Two battery packs work in parallel in a cargo drone. One conductor per pole joins them and feeds the motor leads on both sides.

Datum: the conductor's middle, y along its length, in mm.

- Battery contacts: M5 screws at y 69.5 and −123.5.
- Motor leads: M5 screws at y ±138.
- The insulating shelf has bosses for 3.5 mm screws at y 123.5 and −69.5.
- The other pole has the same pattern turned by 180°.
- All holes lie on one line; the trough is 26 wide and 296 long, with 15 of height.
- Each side draws 90 A in hover and 270 A for seconds.
- Small supply leads are soldered on.
- Damp air; 240 a year.

Copper keeps the bar short in height and takes solder. I cut it by laser from 2.5 mm sheet, 20 mm wide and 294 mm long, which leaves room in the trough on every side.

At a 5.5 mm terminal hole, (20 − 5.5) × 2.5 = 36 mm² remain. Hover gives 90 / 36 = 2.5 A/mm², which runs cool. The peak of 7.5 A/mm² lasts only seconds.

The terminals get 5.5 mm holes and the shelf's screws 4.5 mm ones. Since the second pole's pattern is the first turned end for end, one part serves both, and there is no wrong one to pick up.

The corners are rounded by 3 mm and the edges tumbled, so that no burr holds a cable lug off the face. An 8 µm coat of tin keeps the joints from tarnishing in damp air and helps the soldering.

CAD program (OpenSCAD, mm):

```openscad
// Bus bar.

$fn = 96;

SIDES = [-1, 1];  // left, right
CLEAR_4 = 4.5;  // holes that screws pass through
CLEAR_5 = 5.5;
BEAM_W = 40;
BEAM_Y = 205;
BAY_HALF = BEAM_Y - BEAM_W;
TRAY_T = 1.5;
PACK_W = 130;
PACK_PLAY = 2;
PACK_Y = BAY_HALF - TRAY_T - PACK_PLAY - PACK_W / 2;
BAR_W = 20;
BAR_T = 2.5;
BAR_HALF = 147;
BAR_R = 3;
STUD_Y = 138;
SOCKET_EYE = 27;
SOCKET_SCREWS = [for (side = SIDES) side * PACK_Y - SOCKET_EYE];
BAR_SCREWS = [for (side = SIDES) side * PACK_Y + SOCKET_EYE];
STUDS = [for (side = SIDES) side * STUD_Y];

module holes(ys, d) {
    for (y = ys)
        translate([0, y])
            circle(d = d);
}

module bus_bar() {
    linear_extrude(BAR_T)
        difference() {
            offset(r = BAR_R)
                square([BAR_W - 2 * BAR_R, 2 * (BAR_HALF - BAR_R)], center = true);
            holes(concat(SOCKET_SCREWS, STUDS), CLEAR_5);
            holes(BAR_SCREWS, CLEAR_4);
        }
}

bus_bar();
```
